- Spans a server case above its plug-in cards and carries eight adjustable feet that keep them in their sockets during transport.
- Datum: case's middle for x, the seats' middle for y (forward), the top cover's outer face for depth.
- Seats: one at each side wall, 29 wide in y, reaching inward to x ±198. Upper face 6.6 deep, M3 thread at x ±204.
- Top cover's underside: 1.2 deep.
- The holder must lift out upward between rail lips at x ±212.2.
- Feet: flat backs on a face at y 17.4; M3 screws 13.5 deep, the first at x −159.5, then every 20.32 toward the middle.
- Nothing lower than 30 deep, to leave room for processor coolers.
- Load: 4 kg of cards in a 2 g bump, 78 N upward.
- 3,000 a year, indoors.

It is a beam 408 mm between screws, and there is little height for it. A channel open downward uses that height well: 34.8 wide and 12.6 deep, in 1.2 mm galvanised steel, punched and folded. It ends 18 below the cover's outer face.

With all 78 N at midspan, bending is 78 × 408 / 4 = 8,000 N·mm. The section modulus through a screw hole is about 91 mm³, so the stress is some 88 MPa. The cards really sit off the middle, which lowers it.

The channel drops over the 29 mm seats with 1.7 to spare at each side. At 420 long it clears each rail lip by 2.2. Two screws from above hold it, in 3.6 holes, and their heads stay 1.8 under the cover.

The front flange has eight tapped collars for the feet. They point into the channel, which keeps the outer face flat for the feet to slide on.

The part in OpenSCAD (millimetres):

```openscad
// Card holder, drawn upside down: z is the depth below the top cover's outer face. The seats' middle is at y = 130.

$fn = 96;

eps = 0.01;

T = 1.2;
HOLDER_X = 210;
HOLDER_Y = 130;
HOLDER_Z = 6;
HOLDER_W = 33.6;
HOLDER_TOP = 18;
BAR_SCREW_X = 204;
SLOTS = [for (i = [0:7]) -167 + 20.32 * i];
CARD_X = 7.5;
FOOT_SCREW_Z = 13.5;
CARD_FEET = [for (x = SLOTS) [x + CARD_X, FOOT_SCREW_Z]];
M3_TAP = 3;
M3_H = 1.1;

y1 = HOLDER_Y + HOLDER_W / 2;
z = HOLDER_Z;

// Section up to the holder's top edge, with its bottom corners rounded.
module trough(width, bottom, r, top = HOLDER_TOP) {
    hull() {
        for (side = [-1, 1])
            translate([HOLDER_Y + side * (width / 2 - r), bottom + r])
                circle(r = r);
        translate([HOLDER_Y - width / 2, bottom + r])
            square([width, top - bottom - r]);
    }
}

// Bent sheet
module holder() {
    translate([-HOLDER_X, 0, 0])
        rotate([90, 0, 90])
            linear_extrude(height = 2 * HOLDER_X)
                difference() {
                    trough(HOLDER_W + T, z - T / 2, 2 * T);
                    trough(HOLDER_W - T, z + T / 2, T, HOLDER_TOP + eps);
                }
}

// Bar screw holes
module bar_holes() {
    for (x = [-BAR_SCREW_X, BAR_SCREW_X])
        translate([x, HOLDER_Y, z])
            cylinder(d = 3.6, h = 5, center = true);
}

// Extruded M3 threads for the card feet, standing into the holder
module collars() {
    for (p = CARD_FEET)
        translate([p[0], y1 - T / 2 + eps, p[1]])
            rotate([90, 0, 0])
                cylinder(d = M3_TAP + T, h = M3_H + eps);
}

module bores() {
    for (p = CARD_FEET)
        translate([p[0], y1 + T, p[1]])
            rotate([90, 0, 0])
                cylinder(d = M3_TAP, h = 2 * T + M3_H);
}

difference() {
    union() {
        holder();
        collars();
    }
    bar_holes();
    bores();
}
```
